A piston in a round tube must slide without turning. This rail, fixed inside the tube, holds it. Distances run from the tube's rear end, radii from its axis.

- Tube bore: 50 mm.
- Four M4 countersunk screws come through the wall at 40, 80, 120 and 160 mm. Their tips reach in to 21 mm radius.
- A greased bronze slider runs on the rail. Its channel is 8.1 mm wide, with its floor at 20.2 mm radius and its walls reaching out to 23.9 mm, and it sweeps from 43 to 177 mm.
- The end covers' spigots reach in to 8 mm and back to 181 mm.
- Torque: 8 N m either way, at up to 100 mm/s.
- 500 a year; it is slid in from the tube's end.

The slider needs a smooth, straight, hard-wearing flank 8 mm wide. Bright C45 key steel is sold drawn to h9, so the two running faces need no machining. I saw it to 160 mm and mill only the ends and the back.

The back is rounded to 25 mm radius, so it beds on the bore over its full width and can't rock when the torque changes sides. At 8 N m the slider pushes sideways with 8 / 0.0222 = 360 N. The nearest screws take most of that; one M4 alone would carry it at 360 / 8.78 = 41 MPa.

The key is 4.5 mm thick at its crown. Its inner face lies at 20.5 mm radius: 0.3 mm clear of the slider's floor, and 0.5 mm beyond the screw tips, so nothing pokes into the track. It runs from 20 to 180 mm, which covers the whole sweep and stops 1 mm short of the front cover. Chamfered corners ease it in.

The part in CadQuery (millimetres):

```python
"""Guide key. It lies along x with its back up.
The origin is the middle of its crown: 100 mm from the tube's rear end, at 25 mm radius."""

import cadquery as cq

LEAD_IN = 1  # chamfer on the key's four corners
BORE = 50
KEY_W, KEY_T, KEY_L = 8, 4.5, 160  # guide key, whose back has the radius of the bore
KEY_SCREWS = 4
KEY_SCREW_PITCH = 40

# the back lies in the barrel's bore
bore = cq.Workplane("YZ", origin=(0, 0, -BORE / 2)).circle(BORE / 2).extrude(KEY_L, both=True)

key = (
    cq.Workplane("XY")
    .rect(KEY_L, KEY_W)
    .extrude(-KEY_T)
    .edges("|Z")
    .chamfer(LEAD_IN)
    .intersect(bore)
    .rarray(KEY_SCREW_PITCH, 1, KEY_SCREWS, 1)
    .hole(4)
)

result = key
```
